Requirements for a pedestal that holds a small workpiece nest at working height on a jig's base plate. Datum: centre of the nest, top of the base plate, y rearward.
- Base plate: 10 thick, 3 mm dowels standing 5 out at (-6, ±7), one M5 thread at (4, -2).
- Nest: rests at z = 48.5 and is 22 x 23 in plan. Its M3 screws enter 5.5 deep at (±6.5, 6.5), and 2.5 mm dowels locate it at (±7.5, -5.5). A key under its front edge is 10 wide, 5 long and 3.5 deep, with rear corners of radius 1.6.
- Neighbours: a column at y = 12, a moving carriage that comes to x = -12, and the end of its rail at x = -11, 7.5 high.
- Loads: a press pushes down with up to 55 N; a slide pushes toward +x with up to 55 N at z = 55.5.
- The nest must not move noticeably; clearances at the work are 0.2 mm.
- Indoors, 10 a year.

Only one screw holds the pedestal down, and a screw through its full height would be long. So a pocket is milled into the front right, 12 wide and 26.5 high, leaving a 12 mm floor. A short M5 x 20 clamps that floor. Its key goes down through the 5.5 hole in the top before the nest is fitted. That long hole is drilled first, while the block is still solid.

The block is 20 x 23 x 48.5 in 6061, anodised. Beside the pocket an L-shaped section remains, 8 mm thick at the left and 5 at the rear. A side load of 55 N puts 55 x 43.5 = 2.4 Nm on it, under 10 MPa. The top bends by some 0.004 mm, which is nothing against 0.2.

The keyway gives the nest's key 0.1 mm play, because the nest's dowels do the locating. They are pressed into the top; the base's dowels slip into the underside.

CAD program (FreeCAD, mm):

```python
"""Nest block."""

import FreeCAD as App
import Part
from FreeCAD import Vector

UP = Vector(0, 0, 1)
DOWN = Vector(0, 0, -1)
SIDES = (-1, 1)
PITCH = {2: 0.4, 2.5: 0.45, 3: 0.5, 4: 0.7, 5: 0.8, 6: 1, 8: 1.25}
CLEARANCE = {2: 2.4, 2.5: 2.9, 3: 3.4, 4: 4.5, 5: 5.5, 6: 6.6}
LEAD_IN = 0.3
DOWEL_D = 3
DOWEL_HOLE = 6
PRESS_FIT, SLIP_FIT = -0.02, 0.02  # reamed holes, against their dowels
NEST_W = 20
NEST_D = 23
NEST_H = 48.5
POCKET_W, POCKET_D, POCKET_FLOOR, POCKET_TOP, POCKET_R = 12, 18, 12, 38.5, 3.2
NEST_SCREW, NEST_DOWELS = (4, -2), [(-6, -7), (-6, 7)]
KEY_W = 10
KEY_L = 5
KEY_H = 3.5
KEY_R = 1.6
KEY_PLAY = 0.1
INSERT_SCREWS, INSERT_PINS = [(6.5 * s, 6.5) for s in SIDES], [(7.5 * s, -5.5) for s in SIDES]
INSERT_THREAD, INSERT_PIN_D, INSERT_PIN_HOLE = 6.5, 2.5, 5


def block(xs, ys, zs):
    """A box between three pairs of limits."""
    return Part.makeBox(xs[1] - xs[0], ys[1] - ys[0], zs[1] - zs[0], Vector(xs[0], ys[0], zs[0]))


def about(size, middle=0):
    return middle - size / 2, middle + size / 2


def round_back(box, along, radius):
    """Round the two edges of a box's back (+y) face that run in the given direction."""
    back = box.BoundBox.YMax
    edges = [e for e in box.Edges
             if abs(e.CenterOfMass.y - back) < 0.001
             and abs(e.tangentAt(e.FirstParameter).dot(along)) > 0.99]
    return box.makeFillet(radius, edges)


def facing(way, points, tool):
    """Copies of a tool at these points that look the given way."""
    turn = App.Rotation(UP, way)
    return [tool.transformed(App.Placement(Vector(*point), turn).toMatrix()) for point in points]


def turned(*profile):
    """A solid of revolution about z through (diameter, z) points."""
    points = [Vector(d / 2, 0, z) for d, z in profile]
    face = Part.Face(Part.makePolygon(points + points[:1]))
    return face.revolve(Vector(0, 0, 0), UP, 360)


def hole(d, depth, lead=LEAD_IN):
    """A through hole with a lead-in at its mouth."""
    return turned((0, 0), (d + 2 * lead, 0), (d, -lead), (d, -depth), (0, -depth))


def tap_drill(d):
    return round(d - PITCH[d], 2 if d <= 3 else 1)


def blind_hole(d, depth, core, beyond, point=0.3):
    """A tapped or reamed hole, and under it what is left of the drill's hole and point."""
    floor = depth + beyond
    return turned((0, 0), (d + 2 * LEAD_IN, 0), (d, -LEAD_IN), (d, -depth),
                  (core, -depth), (core, -floor), (0, -floor - point * core))


def tapped(d, depth):
    return blind_hole(d, depth, tap_drill(d), 2 * PITCH[d])


def reamed(d, depth):
    return blind_hole(d, depth, round(d - 0.2, 1), 0.8)


def level(points, z):
    return [(x, y, z) for x, y in points]


KEY_YS = (-NEST_D / 2, -NEST_D / 2 + KEY_L)

keyway = block(about(KEY_W + KEY_PLAY), (-NEST_D, KEY_YS[1] + KEY_PLAY), (NEST_H - KEY_H - KEY_PLAY, NEST_H))
keyway = round_back(keyway, Vector(0, 0, 1), KEY_R)
pocket = block((NEST_W / 2 - POCKET_W, NEST_W / 2), (-NEST_D, POCKET_D - NEST_D / 2), (POCKET_FLOOR, POCKET_TOP))
pocket = round_back(pocket, Vector(1, 0, 0), POCKET_R)

body = block(about(NEST_W), about(NEST_D), (0, NEST_H))
body = body.cut(pocket)
body = body.cut(keyway)

holes = facing(UP, [(*NEST_SCREW, NEST_H)], hole(CLEARANCE[5], NEST_H))  # the key reaches the screw through its upper part
holes += facing(UP, level(INSERT_SCREWS, NEST_H), tapped(3, INSERT_THREAD))
holes += facing(UP, level(INSERT_PINS, NEST_H), reamed(INSERT_PIN_D + PRESS_FIT, INSERT_PIN_HOLE))
holes += facing(DOWN, level(NEST_DOWELS, 0), reamed(DOWEL_D + SLIP_FIT, DOWEL_HOLE))
for tool in holes:
    body = body.cut(tool)

result = body.removeSplitter()
Part.show(result)
```
